- Carries a centrifugal fan in front of a leaning wall.
- Datum: the fan's axis at its motor's mounting face, which is vertical; z up, depth measured back toward the wall.
- Motor: flange 76 across, four M4 on a 58 circle at 45°. Its lead leaves the flange's back 17 below the axis.
- Wheel: 190 across, starting 12 in front of the mounting face. It throws its air outward all round, and the air must get away downward.
- Wall seats lean 9° back at the top. M4 threads lie 30 to each side of the axis, at z -117.9 (31.6 deep) and z 79.6 (62.9 deep).
- The threads are rivet nuts in two rails across the wall. Each rail has a leg that stands 18 out from the seats, 13.2 along the wall from the screws: below the lower pair, and above the upper one.
- Fan mass 1.2 kg, 2,400 rpm without end, torque 0.14 N m. Avoid ringing at 40 Hz.
- Indoor air, up to about 55 °C.

The four seats lie in a plane that leans while the motor must stand upright, so the bracket's two legs differ in depth. A single strap of 1.5 mm galvanised steel does this with four bends, and the bends take up the 9°. Punching and bending suit it, as no tool is tied to the odd angles.

The strap is 80 mm wide. That carries the 76 mm motor flange and the screws 60 mm apart, yet blocks less than half of the wheel's width in the downward air. Both legs slope back, away from the wheel. The thicker sheet is for stiffness at 40 Hz, which a run-up must confirm.

The motor's holes are 4.5 mm. Those in the feet are 5 mm, because they lie across bends. A 44 mm hole in the middle lets the lead out and still leaves nearly 5 mm of metal to each motor screw's hole.

The part in OpenSCAD (millimetres):

```openscad
// Inner fan bracket. Its origin is the brief's datum, but here y points up, and z forward from the wall to the fan.

$fn = 96;

DEPTH = 200;
T = 0.8;
T_BRACKET = 1.5;
NUT_HEAD_T = 1;
FRONT = -DEPTH / 2;
M4_CLEAR = 4.5;
M4_WIDE = 5;
LEAN = 9;
KNEE_Y = -19;
KNEE_Z = 350;
INNER_FAN_AT = [-94, 646];
WHEEL_H = 63;
INNER_RING_H = 14;
RING_OVERLAP = 2;
MOTOR_PCD = 58;
BRACKET_HOLE = 44;
BRACKET_W = 80;
BRACKET_SEAT = 84;
BRACKET_SCREWS = 60;
FOOT = 24;
INNER_FEET = [180, 380];
BOTH = [-1, 1];
BEND_STEPS = 16;

INNER_FAN_Y = FRONT + T + INNER_RING_H - RING_OVERLAP + WHEEL_H;

// The knee, from which the wall leans back, as [y, z] from the middle of the bracket's seat
KNEE = [KNEE_Z - INNER_FAN_AT[1], INNER_FAN_Y - KNEE_Y];

// A foot's seat on the nut heads of the leaning rail, as [y, z]
function foot_seat(along) =
    KNEE + along * [cos(LEAN), -sin(LEAN)]
         + (T + NUT_HEAD_T) * [sin(LEAN), cos(LEAN)];

function heading(a, b) = atan2(b[1] - a[1], b[0] - a[0]);
function left(angle) = [-sin(angle), cos(angle)];

// The arc of one bend, on the face that lies lift to the left of the corners
function bend(p, from, to, t, lift) =
    let (r = to > from ? 2 * t : -t,
         centre = p + (left(from) + left(to)) * r / (1 + cos(to - from)))
    [for (i = [0 : BEND_STEPS])
        centre - (r - lift) * left(from + (to - from) * i / BEND_STEPS)];

function sheet_face(points, t, lift) =
    let (n = len(points),
         ways = [for (i = [0 : n - 2]) heading(points[i], points[i + 1])])
    concat(
        [points[0] + lift * left(ways[0])],
        [for (k = [1 : n - 2])
            each bend(points[k], ways[k - 1], ways[k], t, lift)],
        [points[n - 1] + lift * left(ways[n - 2])]
    );

// The section of folded sheet: points are the corners of one face, and the metal lies to their left.
module folded(points, t) {
    near = sheet_face(points, t, 0);
    far = sheet_face(points, t, t);
    polygon(concat(near, [for (i = [len(far) - 1 : -1 : 0]) far[i]]));
}

module pierce(d, reach = 4) {
    cylinder(d = d, h = 2 * reach, center = true);
}

// A strap bracket: its seat's face lies at the origin.
module saddle(seat, width, t) {
    ends = [for (along = INNER_FEET) for (s = BOTH) foot_seat(along + s * FOOT / 2)];
    difference() {
        rotate([90, 0, 90])
            linear_extrude(width, center = true)
                folded([ends[0], ends[1], [-seat / 2, -t], [seat / 2, -t], ends[2], ends[3]], t);
        for (along = INNER_FEET, s = BOTH) {
            at = foot_seat(along);
            translate([s * BRACKET_SCREWS / 2, at[0], at[1]])
                rotate([-LEAN, 0, 0])
                    pierce(M4_WIDE);
        }
    }
}

difference() {
    saddle(BRACKET_SEAT, BRACKET_W, T_BRACKET);
    for (k = [0 : 3])
        rotate([0, 0, 45 + k * 90])
            translate([MOTOR_PCD / 2, 0, -T_BRACKET])
                pierce(M4_CLEAR);
    pierce(BRACKET_HOLE);  // the motor's lead comes through
}
```
